This rear half of a survey drone's body, with the middle of its rear cross beam, works outdoors; 20 are needed a year. In mm from the body's centre (x left, y aft, z up), the front half joins at y −34, 70 × 38 arms that each lift 54 N at x ±390 join at x ±168 round a 25 tube at y 290, and 22 tubes at x ±66.5, z −5.5 meet it; a magnet-held lid, 136 wide with a round end at y 216, tops it at z 48. The lid's 6 × 3 magnets meet this half's at (±57, 112) and (0, 204), z 43, and a tab 16 wide, to lift it by, stands 7.5 out from its edge toward (39, 217). The belly at z −48 takes 10 mm leg posts at (±45, 68), and M3 screws at z −40 hold batteries at (±20, 78) and ventilated electronics at (±32, 111) and (±12, 196); antenna jacks stand at (0, 245) and (−101, 258) and hang at (101, 258), with a 12 button at (0, 285, 36) facing 45° up and aft, and 16 cable grommets at (±130, 267).

Twenty a year don't pay for a mould, and this piece is mostly seats and bosses, so I print it in PA12 with a 2 mm skin.

The arms' lift must not bend that skin: 54 N × 323.5 mm is 17.5 N m where the tubes meet. So tees grown from the wall hold the tubes, with 0.2 mm all round for glue and 24 mm of depth for the 22 mm ones. Each arm enters a 12 mm socket, with 2 mm more for a bulkhead plate and a shoulder to stop on.

The lid's opening has a 2 mm coaming round its edge, with tabs for the magnets. A 22 mm dish beside it lets a finger under the lid. Antenna seats are thickened to 4 mm, with hexagon pockets that keep the jacks from turning. Bosses take heat-set inserts, six 56 × 3 mm slots in the floor let air in, and small bridges on the walls hold cable ties.

The model, in CadQuery:

```python
"""Rear shell."""

import functools
import math
import cadquery as cq

POD_X = 390
POD_Y = 290
WALL, BOND = 2, 0.2  # bonding faces are sanded to fit
BEAM_H, BEAM_R = 38, 16
BEAM_OUT, BEAM_STRAIGHT, TIP_W = 317.5, 140, 38  # the outer edge and how far it runs straight; width at the pod's axis
TAPER, FLARE_R, FLARE_X = 6, 98, 165  # the inner edge's slope, and the arc that leaves it at FLARE_X
HULL_W, HULL_H, HULL_STRAIGHT = 82, 48, 195  # half sizes
ROOF_L, ROOF_ROUND = 293, 40
BELLY_L, BELLY_ROUND = 266, 22
SHOULDER_W, SHOULDER_H = 16, 27
ROOT_BLEND = 12
ARM_SEAM, HULL_SEAM, LAP = 168, -34, 12
COVER_W = 68
COVER_L = 216
COVER_STRAIGHT = 148
HATCH_INSET, COAMING_Z, LEAD_IN_W, LEAD_IN_H = 3.5, 38, 1.5, 2
MAGNET_D, MAGNET_T, MAGNET_Z, MAGNET_TAB = 6, 3, 43, 10
MAGNETS, TAB_TURNS = [(57, 112), (-57, 112), (0, 204)], (0, 180, 90)
FINGER_AT = (39, 217)
FINGER_D = 22
FINGER_DEPTH = 9
SPAR_D = 25
BULKHEAD_T = 2
LONGERON_D = 22
LONGERON_L = 550
LONGERON_X = 66.5
LONGERON_Z = -5.5
TEE_DEPTH, SADDLE_L, WEB_T = 24, 16, 3
FLOOR_Z = WALL - HULL_H
DECK_Z = -40
BOSS_D, INSERT_D, INSERT_L = 9, 4, 4
LOUVRE, LOUVRE_PITCH, LOUVRES = (56, 3), 8, 6
HARDPOINT_X = 45
HARDPOINT_D = 10
GROMMET_AT, GROMMET_HOLE = (130, 267), 16
BRIDGE_H, BRIDGE_Y, BRIDGE_STAGGER = 4, (170, 85, 0, -85, -170), 8  # tie bridges on the side walls
LANES = {"supply": (14, 1), "accessory": (21, -1), "signal": (28, 1), "data": (35, -1)}  # height, and the way that its bridges are staggered
FORK_TIE = (158, 275)
FORK_TIE_H = 8
BEARER_Y = 68
CRADLE_SCREWS = [(20, 78), (-20, 78)]
DECK_SCREWS = [(32, 111), (-32, 111), (12, 196), (-12, 196)]
BOARD_Y = 153
BUTTON_AT = (0, 285, 36)
BUTTON_D = 12
BUTTON_NUT = 3
BUTTON_FLATS = 14
GNSS_Y = 245
GNSS_D = 28
WHIP_X = 101
WHIP_Y = 258
SMA_HOLE = 6.7
JACK_WALL = 4
JACK_FLATS = 9
JACK_HEX = 2
PRINT_PLAY = 0.3


def post(d, z0, z1, at=((0, 0),), plane="XY"):
    """Upright cylinders from z0 to z1 on the given plane."""
    return cq.Workplane(plane).workplane(offset=z0).pushPoints(list(at)).circle(d / 2).extrude(z1 - z0)


def block(xs, ys, zs):
    """A box between the given limits."""
    middle = tuple(sum(limits) / 2 for limits in (xs, ys, zs))
    return cq.Workplane("XY", origin=middle).box(*(abs(b - a) for a, b in (xs, ys, zs)))


def hexagon(flats, z0, z1, plane):
    corners = flats / math.cos(math.pi / 6)
    return cq.Workplane(plane).workplane(offset=z0).polygon(6, corners).extrude(z1 - z0)


def four(x, y):
    return [(x, y), (-x, y), (-x, -y), (x, -y)]


def frame(origin, x_dir, z_dir):
    return cq.Plane(origin, x_dir, z_dir)


def inner_edge(x):
    return POD_Y - TIP_W / 2 - (POD_X - x) * math.tan(math.radians(TAPER))


def outer_edge(x):
    return BEAM_OUT - (BEAM_OUT - POD_Y - TIP_W / 2) * ((x - BEAM_STRAIGHT) / (POD_X - BEAM_STRAIGHT)) ** 2


def plan(z, w, l, straight):
    """The fuselage's kind of outline: straight sides and two full, round ends."""
    bulge = straight + (l - straight) * 4 / 3
    return (
        cq.Workplane("XY", origin=(0, 0, z))
        .moveTo(w, straight)
        .bezier([(w, bulge), (-w, bulge), (-w, straight)], includeCurrent=True)
        .lineTo(-w, -straight)
        .bezier([(-w, -bulge), (w, -bulge), (w, -straight)], includeCurrent=True)
        .close()
    )


def cover_plan(z, inset=0):
    return plan(z, COVER_W - inset, COVER_L - inset, COVER_STRAIGHT)


@functools.cache
def hull(inset=0):
    """The fuselage as a solid, lofted from belly to roof; with an inset, the room inside it."""
    side = HULL_H - SHOULDER_H
    rows = [(side * (2 * f - 1), HULL_W - inset, BELLY_L - inset + (ROOF_L - BELLY_L) * f * f * (3 - 2 * f)) for f in (0.2, 0.4, 0.6, 0.8)]
    turns = [math.radians(a) for a in (0, 20, 40, 60, 80)]
    for way, length, nose in ((1, ROOF_L, ROOF_ROUND), (-1, BELLY_L, BELLY_ROUND)):
        for t in turns:
            rise, out = math.sin(t) / math.sin(turns[-1]), math.cos(t)
            rows.append((way * (side + (SHOULDER_H - inset) * rise), HULL_W - SHOULDER_W + (SHOULDER_W - inset) * out, length - nose + (nose - inset) * out))
    return cq.Workplane(obj=cq.Solid.makeLoft([plan(*row, HULL_STRAIGHT).val() for row in sorted(rows)]))


@functools.cache
def beam(inset=0):
    """One cross beam from pod to pod: a tapered slab with round edges that flares into the fuselage."""
    slope, flare = math.radians(TAPER), FLARE_R + inset
    cx, cy = FLARE_X + FLARE_R * math.sin(slope), inner_edge(FLARE_X) - FLARE_R * math.cos(slope)
    out, tip = BEAM_OUT - inset, outer_edge(POD_X) - inset
    inner = inner_edge(POD_X) + inset / math.cos(slope)
    start_x, start_y = cx - flare * math.sin(slope), cy + flare * math.cos(slope)
    bow = ((POD_X - BEAM_STRAIGHT) ** 2 + (out - tip) ** 2) / (2 * (out - tip))  # radius of the outer edge's arcs
    half = BEAM_H / 2 - inset
    return (
        cq.Workplane("XY", origin=(0, 0, -half))
        .moveTo(-BEAM_STRAIGHT, out)
        .lineTo(BEAM_STRAIGHT, out)
        .radiusArc((POD_X, tip), bow)
        .lineTo(POD_X, inner)
        .lineTo(start_x, start_y)
        .radiusArc((cx - flare, cy), -flare)
        .lineTo(flare - cx, cy)
        .radiusArc((-start_x, start_y), -flare)
        .lineTo(-POD_X, inner)
        .lineTo(-POD_X, tip)
        .radiusArc((-BEAM_STRAIGHT, out), bow)
        .close()
        .extrude(2 * half)
        .faces("<Z or >Z")
        .edges()
        .filter(lambda e: abs(e.Center().x) < POD_X - 1 and e.Center().y > cy + 1)
        .fillet(BEAM_R - inset)
    )


def seam_section(x, inset, length):
    """The beam's section at the arm's seam, about the spar's axis, extruded from x."""
    near, far = inner_edge(ARM_SEAM) - POD_Y, outer_edge(ARM_SEAM) - POD_Y
    return (
        cq.Workplane(station(x))
        .center((near + far) / 2, 0)
        .rect(far - near - 2 * inset, BEAM_H - 2 * inset)
        .extrude(length)
        .edges("|X")
        .fillet(BEAM_R - inset)
    )


def station(x):
    """The plane across the spar at x."""
    return frame((x, POD_Y, 0), (0, 1, 0), (1, 0, 0))


def lead_in(d, origin, direction):
    """A cone that widens the mouth of a tube's seat."""
    return cq.Solid.makeCone(d / 2 + 1, d / 2, 1, cq.Vector(*origin), cq.Vector(*direction))


def tie_bridges(places, height=BRIDGE_H):
    """Each stands on a wall along z; the wires lie along x on its top, and the tie passes under it."""
    bridge = block((-5, 5), (-2.5, 2.5), (-1, height)).cut(block((-2.5, 2.5), (-2.5, 2.5), (-1, height - WALL)))
    return cq.Workplane().newObject([bridge.val().moved(place.location) for place in places])


def bridge_place(side, lane, y):
    """A place in a lane of a side wall, square to the wall where that curves into the roof."""
    z, stagger = LANES[lane]
    wide, high = SHOULDER_W - WALL, SHOULDER_H - WALL
    t = math.asin(max(0, z + SHOULDER_H - HULL_H) / high)
    return frame((side * (HULL_W - SHOULDER_W + wide * math.cos(t)), y + stagger * math.copysign(BRIDGE_STAGGER, y), z), (0, 1, 0), (-side * high * math.cos(t), 0, -wide * math.sin(t)))


def wall_bridges(y, lanes=LANES):
    return tie_bridges([bridge_place(side, lane, y) for side in (1, -1) for lane in lanes])


LONGERON_AXIS = frame((LONGERON_X, 0, LONGERON_Z), (1, 0, 0), (0, 1, 0))
JACK_SEATS = [frame((0, GNSS_Y, HULL_H - JACK_WALL), (1, 0, 0), (0, 0, 1)), *[frame((-up * WHIP_X, WHIP_Y, up * (BEAM_H / 2 - JACK_WALL)), (2 * up, -1, 0), (0, 0, up)) for up in (1, -1)]]
BUTTON_SEAT = frame(BUTTON_AT, (1, 0, 0), (0, 1, 1))


def longeron_seats():
    """On each side a tee that joins the longeron to the spar, and a saddle beside the hardpoint."""
    half, mouth = LONGERON_D / 2 + BOND + WALL, LONGERON_L / 2 - TEE_DEPTH
    across = (LONGERON_X - 7, HULL_W)
    saddle = (
        block(across, (BEARER_Y - SADDLE_L / 2, BEARER_Y + SADDLE_L / 2), (LONGERON_Z - half, LONGERON_Z + 5))
        .union(block(across, (BEARER_Y - WEB_T / 2, BEARER_Y + WEB_T / 2), (-HULL_H, LONGERON_Z)))
        .intersect(hull(WALL / 2))
    )
    seats = (
        post(2 * half, mouth, POD_Y, plane=LONGERON_AXIS)
        .union(post(SPAR_D + 2 * (BOND + WALL), -half - 1, half + 1, plane=station(LONGERON_X)))
        .union(block((LONGERON_X - WEB_T / 2, LONGERON_X + WEB_T / 2), (mouth + 2, BEAM_OUT), (-BEAM_H / 2, BEAM_H / 2)))
        .intersect(beam(WALL / 2))
        .union(saddle)
        .cut(post(SPAR_D + 2 * BOND, -ARM_SEAM, ARM_SEAM, plane=station(0)))
    )
    for end in (1, -1):
        seats = seats.cut(lead_in(SPAR_D, (LONGERON_X + end * (half + 1), POD_Y, 0), (-end, 0, 0)))
    seats = seats.cut(post(LONGERON_D + 2 * BOND, 0, mouth + TEE_DEPTH, plane=LONGERON_AXIS))
    seats = seats.cut(lead_in(LONGERON_D, (LONGERON_X, mouth, LONGERON_Z), (0, 1, 0)))
    return seats.mirror("YZ", union=True)


def shell():
    """What the front and the rear shell have in common, with the beam toward +y."""
    socket = ARM_SEAM - LAP - BULKHEAD_T
    room = (
        beam(WALL)
        .intersect(block((WALL - socket, socket - WALL), (0, BEAM_OUT), (-BEAM_H, BEAM_H)))
        .union(hull(WALL))
    )
    # the beam's roots are the only edges in this box
    roots = cq.selectors.BoxSelector((-HULL_W - 1, 0, -BEAM_H / 2 - 1), (HULL_W + 1, ROOF_L + 2, BEAM_H / 2 + 1))
    part = (
        hull()
        .union(beam())
        .edges(roots)
        .fillet(ROOT_BLEND)
        .intersect(block((-ARM_SEAM, ARM_SEAM), (2 * HULL_SEAM, BEAM_OUT + 1), (-2 * HULL_H, 2 * HULL_H)))
        .cut(room)
    )
    for s in (1, -1):  # sockets for bulkhead and arm, with a shoulder to stop on
        part = part.cut(seam_section(s * ARM_SEAM, WALL, -s * (LAP + BULKHEAD_T)))
        part = part.cut(seam_section(s * socket, 2 * WALL, -s * 2 * WALL))

    # hatch with its coaming and the magnets' tabs
    part = part.union(cover_plan(COAMING_Z, HATCH_INSET - WALL).extrude(HULL_H - COAMING_Z - WALL / 2))
    part = part.cut(cover_plan(COAMING_Z, HATCH_INSET).extrude(HULL_H))
    part = part.cut(cq.Solid.makeLoft([cover_plan(HULL_H + (f - 1) * LEAD_IN_H, HATCH_INSET - f * LEAD_IN_W).val() for f in (-0.25, 1.25)]))  # lead-in, wider than the gasket
    for at, turn in zip(MAGNETS, TAB_TURNS):
        part = part.union(
            cq.Workplane("XY", origin=(*at, MAGNET_Z))
            .transformed(rotate=(0, 0, turn))
            .center(MAGNET_TAB / 2, 0)
            .slot2D(2 * MAGNET_TAB, MAGNET_TAB)
            .extrude(COAMING_Z + 0.5 - MAGNET_Z)
        )
    part = part.cut(post(MAGNET_D + 2 * BOND, MAGNET_Z - MAGNET_T, MAGNET_Z, MAGNETS))

    # floor: bosses for deck and cradle, holes for the hardpoints
    part = part.union(post(BOSS_D, FLOOR_Z - 1, DECK_Z, DECK_SCREWS + CRADLE_SCREWS))
    part = part.cut(post(INSERT_D, DECK_Z - INSERT_L - 1.5, DECK_Z, DECK_SCREWS + CRADLE_SCREWS))
    part = part.cut(post(HARDPOINT_D + 2 * BOND, -HULL_H, FLOOR_Z, four(HARDPOINT_X, BEARER_Y)[:2]))
    part = part.cut(  # slots for air, water and the buzzer's sound; the deck over them stops spray
        cq.Workplane("XY", origin=(0, BOARD_Y, FLOOR_Z - WALL - 1))
        .rarray(1, LOUVRE_PITCH, 1, LOUVRES)
        .slot2D(*LOUVRE)
        .extrude(2 * (WALL + 1))
    )

    # thickened seats for the antenna jacks, with pockets that keep them from turning; holes for the grommets
    for seat, d in zip(JACK_SEATS, (GNSS_D + 4, 22, 22)):
        part = (
            part.union(post(d, 0, JACK_WALL - WALL / 2, plane=seat))
            .union(post(JACK_FLATS + 3 * WALL, -JACK_HEX, 0, plane=seat))
            .cut(hexagon(JACK_FLATS + PRINT_PLAY, -JACK_HEX, 0, seat))
            .cut(post(SMA_HOLE, 0, JACK_WALL, plane=seat))
        )
    part = part.cut(post(GROMMET_HOLE, -BEAM_H / 2, 0, four(*GROMMET_AT)[:2]))
    fork_ties = [frame((*at, -BEAM_H / 2), (1, 0, 0), (0, 0, -1)) for at in four(*FORK_TIE)[:2]]
    return (
        part.union(longeron_seats())
        .union(wall_bridges(BRIDGE_Y[1]))
        .union(tie_bridges(fork_ties, FORK_TIE_H))
    )


button_boss = post(BUTTON_FLATS + 7, -JACK_WALL - BUTTON_NUT, 0, plane=BUTTON_SEAT).intersect(hull(WALL / 2))
dish = post(FINGER_D, HULL_H - FINGER_DEPTH, HULL_H, [FINGER_AT]).faces("<Z").edges().fillet(4)
part = (
    shell()
    .cut(block((-ARM_SEAM, ARM_SEAM), (-ROOF_L, HULL_SEAM), (-2 * HULL_H, 2 * HULL_H)))
    .union(wall_bridges(BRIDGE_Y[0], list(LANES)[1:]))
    .union(wall_bridges(BRIDGE_Y[2]))
    .union(post(FINGER_D + 2 * WALL, HULL_H - FINGER_DEPTH - WALL, HULL_H - WALL / 2, [FINGER_AT]))
    .cut(dish)
    .union(button_boss)
    # flat seat for the arming button, and a pocket that holds its nut
    .cut(post(BUTTON_D + 4, 0, JACK_WALL, plane=BUTTON_SEAT))
    .cut(post(BUTTON_D + PRINT_PLAY, -JACK_WALL, 0, plane=BUTTON_SEAT))
    .cut(hexagon(BUTTON_FLATS + PRINT_PLAY, -JACK_WALL - BUTTON_NUT, -JACK_WALL, BUTTON_SEAT))
)

result = part
```
